Carries a camera and its focus servo, and tilts ±90° behind a submersible's dome. Positions are from the centre of the tilt axis.
- Bracket cheeks: inner faces 19 mm to port and starboard. Port: servo spline, 4 mm, with two flats 3.2 mm apart that face fore and aft when the camera looks ahead, reaching in to 16 mm. Starboard: a 3 mm pivot pin.
- Camera: 26 x 26 mm, back face 2 mm behind the axis; two M2 screws 9 mm to each side and 6 mm down; its lead leaves at the centre of the back.
- Focus servo: shaft parallel to the lens, 5.0 mm to port and 18.5 mm up. Body 20 x 8.6 mm, centred 5.5 mm to starboard of the shaft; screws 25.2 mm apart; ears level with the camera's back.
- Front cover: two 2.2 mm tapping screws, 16 mm to each side and 7 mm up, seated 10 mm ahead.
- Stay within 35 mm of the axis.
- Dry, 0.08 N m at most; 300 a year.

The loads are tiny but the mounting points are many, so I print the cradle in ASA rather than pay for a mould. It lies on its flat back, and the side blocks rise from the plate without overhanging.

The back plate is 5 mm thick. Its front face puts camera and focus servo on one plane, which keeps their gears level. A 20.5 x 9.1 mm window passes the servo's body, and a 9 mm hole the camera's lead.

The side blocks are 5 mm wide and leave 27 mm between them for the 26 mm camera. Overall width is 37 mm, so each side clears its cheek by 0.5 mm.

The port block has a flatted socket, 2.5 mm deep, for the spline. The starboard block has a 2.9 mm hole, drilled after printing so that the 3 mm pin presses in true. The farthest corner swings about 26 mm from the axis, well inside the 35 mm allowed.

CAD program (FreeCAD, mm):

```python
"""Camera cradle."""

import math
import FreeCAD as App
import Part
from FreeCAD import Vector

SIDES = (1, -1)
CAMERA_BACK = -2
CRADLE_Y = 18.5
CRADLE_WALL = 5
CRADLE_FRONT = 10
SERVO_SIZE = (20, 8.6)
SERVO_OFFSET = 5.5
SERVO_HOLES = 25.2
GEAR_MODULE = 0.8
LENS_TEETH = 26
PINION_TEETH = 22
PINION_ANGLE = 75
PIN_D = 3


def polar(radius, angle):
    return radius * math.cos(math.radians(angle)), radius * math.sin(math.radians(angle))


FORE = Vector(1, 0, 0)
STARBOARD = Vector(0, -1, 0)


def drill(part, holes):
    """Cuts plain holes, each (at, out, d, depth), into the part."""
    return part.cut([Part.makeCylinder(d / 2, depth, Vector(*at), out * -1) for at, out, d, depth in holes])


PINION_AT = polar(GEAR_MODULE * (LENS_TEETH + PINION_TEETH) / 2, PINION_ANGLE)
SERVO_SCREWS = [s * SERVO_HOLES / 2 - SERVO_OFFSET for s in SIDES]
CAMERA_SCREWS = [(s * 9, -6) for s in SIDES]
COVER_SCREWS = [(s * (CRADLE_Y - CRADLE_WALL / 2), 7) for s in SIDES]
PILOT_D = 1.8
SPLINE_D = 4
SPLINE_FLATS = 3.2
TILT_PIN_SEAT = [((0, -CRADLE_Y, 0), STARBOARD, PIN_D - 0.1, CRADLE_WALL)]


def servo_spline(y):
    r = SPLINE_D / 2
    x = SPLINE_FLATS / 2
    z = math.sqrt(r**2 - x**2)
    a, b, c, d = Vector(-x, y, z), Vector(x, y, z), Vector(x, y, -z), Vector(-x, y, -z)
    return Part.Face(Part.Wire([
        Part.Arc(a, Vector(0, y, r), b).toShape(),
        Part.LineSegment(b, c).toShape(),
        Part.Arc(c, Vector(0, y, -r), d).toShape(),
        Part.LineSegment(d, a).toShape(),
    ]))


back = CAMERA_BACK - CRADLE_WALL
cradle = Part.makeBox(CRADLE_WALL, 2 * CRADLE_Y, 25.5 + 13, Vector(back, -CRADLE_Y, -13))
top_corners = [e for e in cradle.Edges if e.CenterOfMass.z > 25.4 and abs(e.CenterOfMass.y) > CRADLE_Y - 0.1]
cradle = cradle.makeFillet(3, top_corners)
cradle = cradle.fuse([
    Part.makeBox(CRADLE_FRONT - CAMERA_BACK, CRADLE_WALL, 24, Vector(CAMERA_BACK, y - CRADLE_WALL / 2, -13))
    for y, _ in COVER_SCREWS
]).removeSplitter()

servo_y, servo_z = SERVO_SIZE[0] + 0.5, SERVO_SIZE[1] + 0.5
cradle = cradle.cut(Part.makeBox(
    2 * CRADLE_WALL, servo_y, servo_z,
    Vector(back, PINION_AT[0] - SERVO_OFFSET - servo_y / 2, PINION_AT[1] - servo_z / 2),
))
cradle = cradle.cut(servo_spline(CRADLE_Y).extrude(STARBOARD * 2.5))
cradle = drill(cradle, [((CAMERA_BACK, PINION_AT[0] + y, PINION_AT[1]), FORE, PILOT_D, CRADLE_WALL) for y in SERVO_SCREWS])
cradle = drill(cradle, [((CAMERA_BACK, *p), FORE, 2.4, CRADLE_WALL) for p in CAMERA_SCREWS])
cradle = drill(cradle, [((CRADLE_FRONT, *p), FORE, PILOT_D, 7) for p in COVER_SCREWS])
cradle = drill(cradle, [((CAMERA_BACK, 0, 0), FORE, 9, CRADLE_WALL), *TILT_PIN_SEAT])

result = cradle.removeSplitter()
Part.show(result)
```
